Below a robot's knee, two side plates run down to the ankle with 105 mm between them. The ankle's gear loads only the outer plate, with up to 103 N m. A deck ties the plates just under the knee; this part is the only other tie, and the plates run on free below it to the ankle, 270 mm under the knee axis. The plates have M4 clearance holes 22 mm behind the knee axis, at 67, 82, 104 and 147 mm below it, and a 3 mm dowel hole at 120. Two motor drivers, 54 by 40 mm, mount on its front, midway between the plates, 92 and 133 mm below the knee. Their M3 screws lie 23 mm either side of centre, and their heat must go into this part. Two a year cover both legs.

With more than 110 mm of free plate below it, this web has to hold the two plates parallel almost alone. I therefore make it 14 mm thick. Bent front to back, that is (14/8)³ = 5.4 times as stiff as an 8 mm plate, which would be enough just to take the edge screws. In twist, which is how the ankle's gear loads it, the gain is about 5 times. Against the plates leaning sideways it is only 14/8 = 1.75 times, but there the web's 94 mm height does the work.

It is milled from 7075 plate, 105 mm long and 94 high, from 60 to 154 mm below the knee. That height spans both drivers and all four screws at each end. The end threads lie 4 mm from the rear face, where the side plates have their holes, so the added thickness goes forward, towards the drivers.

The drivers' M3 threads are blind, a little over 9 mm deep with the drill's point, and the back stays closed. The solid block also soaks up short bursts of heat. Everything is symmetrical about the middle, so one piece serves either leg.

The part in OpenSCAD (millimetres):

```openscad
// Shank web. The origin is on the knee axis, 15.5 mm inward of the middle between the plates; X is forward, Y outward, Z up.

$fn = 96;
eps = 0.01;

PITCH = [[3, 0.5], [4, 0.7]];
TAP_DRILL = [[3, 2.5], [4, 3.3]];
DOWEL_PRESS = 2.98;
DOWEL_DRILL = 2.8;
DOWEL_DEEP = 6;
DRIVER_LONG = 54;
WEB = 8;  // cross members that take screws in their edges
SHANK_WEB = 14;
SHANK_WEB_X = -22;
SHANK_WEB_Z = [-154, -60];
SHANK_WEB_SCREWS = [-147, -104, -82, -67];
SHANK_DRIVERS = [[15.5, -92], [15.5, -133]];  // ankle roll, ankle pitch
SHANK_DOWEL_Z = -120;
SHANK_SIDES = [-37, 68];  // inner faces of the side plates

// A hole of a half section (radius, depth), entered at z = 0 and running up.
module hole(profile) {
    rotate_extrude()
        polygon(concat([[0, -eps], [profile[0][0], -eps]], profile, [[0, 0]]));
}

function thread_depth(m) = 2 * m + 1;

// A blind tapped hole with the drill's run-out.
module blind_thread(m) {
    depth = thread_depth(m);
    core = lookup(m, TAP_DRILL) / 2;
    floor_z = depth + 3 * lookup(m, PITCH);
    hole([[m / 2, 0], [m / 2, depth], [core, depth], [core, floor_z], [0, floor_z + 0.6 * core]]);
}

// A reamed blind hole, with the drill's point.
module dowel_seat() {
    depth = DOWEL_DEEP + 1;
    core = DOWEL_DRILL / 2;
    hole([[DOWEL_PRESS / 2, 0], [DOWEL_PRESS / 2, depth], [core, depth], [0, depth + 0.6 * core]]);
}

// A cross member between two side plates; it keeps them from twisting, and takes the drivers' heat.
module web() {
    back = SHANK_WEB_X - WEB / 2;
    front = back + SHANK_WEB;

    difference() {
        translate([back, SHANK_SIDES[0], SHANK_WEB_Z[0]])
            cube([SHANK_WEB, SHANK_SIDES[1] - SHANK_SIDES[0], SHANK_WEB_Z[1] - SHANK_WEB_Z[0]]);

        for (side = [0, 1]) {
            turn = side == 0 ? -90 : 90;
            for (z = SHANK_WEB_SCREWS)
                translate([SHANK_WEB_X, SHANK_SIDES[side], z])
                    rotate([turn, 0, 0])
                        blind_thread(4);
            translate([SHANK_WEB_X, SHANK_SIDES[side], SHANK_DOWEL_Z])
                rotate([turn, 0, 0])
                    dowel_seat();
        }

        for (at = SHANK_DRIVERS, way = [-1, 1])
            translate([front, at[0] + way * (DRIVER_LONG / 2 - 4), at[1]])
                rotate([0, -90, 0])
                    blind_thread(3);
    }
}

web();
```
